The deck of a motion ride rests on a flat eight-sided frame. This is its front or rear member; both are the same.

- At each end it meets a corner member, 60 mm wide and 40 mm high, that runs off at 45°. The outer edges meet 558 mm to each side of the middle.
- Lengthwise members butt against its inner face, at ±70 mm on the rear one and ±250 mm on the front one.
- Under the rear one, two hydraulic legs push at ±70 mm, with up to 13.7 kN each. Each has 6.5 kN outward and 9.5 kN along the member toward its middle, both 82 mm below the member's axis, and 7.6 kN upward, 8 mm outside it.
- The lengthwise members take the bending from the outward and upward forces onward.
- 120 a year.

Twist, and the bending from the forces along it, are what this member has to bear itself. Each leg turns it with 6.5 kN × 82 mm + 7.6 kN × 8 mm = 590 N·m. A closed tube resists that well: in 60 × 40 × 3 mm, the shear stress is 590,000 / (2 × 57 × 37 × 3) = 47 MPa, even if the lengthwise members give no help. An open channel of the same size would twist far more.

The forces along the member bend it between the legs with 9.5 kN × 82 mm = 780 N·m, and press it with 9.5 kN. The tube has a section modulus of 6,900 mm³ and an area of 550 mm², so the stress is 780,000 / 6,900 + 9,500 / 550 = 130 MPa. Even with the full twist at the same place, that makes √(130² + 3 × 47²) = 153 MPa, well below the 355 MPa at which the steel yields.

The tube is S355, sawn from stock and laid flat, level with its neighbours.

Both ends are mitred at 22.5°, half of the 45° corner. The two tubes then meet with cuts of equal length, and their walls line up for the weld. The outer edge is 1,116 mm long, the inner one 1,066 mm.

The same piece serves front and rear, so the saw has one setting for both.

The part in FreeCAD (millimetres):

```python
"""Frame end."""

import math
import FreeCAD as App
import Part
from FreeCAD import Vector

JOIST = (60, 40, 3, 4)
WIDTH = 1400
SKIN_T = 2
DECK_X = WIDTH / 2 - SKIN_T
FRAME_CORNER = 140
MITRE_LOSS = JOIST[0] * math.tan(math.radians(22.5))
section = JOIST
length = 2 * (DECK_X - FRAME_CORNER) - MITRE_LOSS
mitre = 22.5

w, h, wall, r = section


def rounded_bar(width, height, radius):
    """Bar along X, centred on the origin, with rounded long edges."""
    bar = Part.makeBox(length + 2 * w, width, height,
                       Vector(-length / 2 - w, -width / 2, -height / 2))
    return bar.makeFillet(radius, [e for e in bar.Edges if e.BoundBox.XLength > length])


tube = rounded_bar(w, h, r).cut(rounded_bar(w - 2 * wall, h - 2 * wall, r - wall))

# Mitred outline, wider and taller than the tube
slope = w * math.tan(math.radians(mitre))
outline = Part.makePolygon([
    Vector(-length / 2 - slope, -w, -h),
    Vector(length / 2 + slope, -w, -h),
    Vector(length / 2 - slope, w, -h),
    Vector(-length / 2 + slope, w, -h),
    Vector(-length / 2 - slope, -w, -h),
])
result = tube.common(Part.Face(outline).extrude(Vector(0, 0, 2 * h)))
Part.show(result)
```
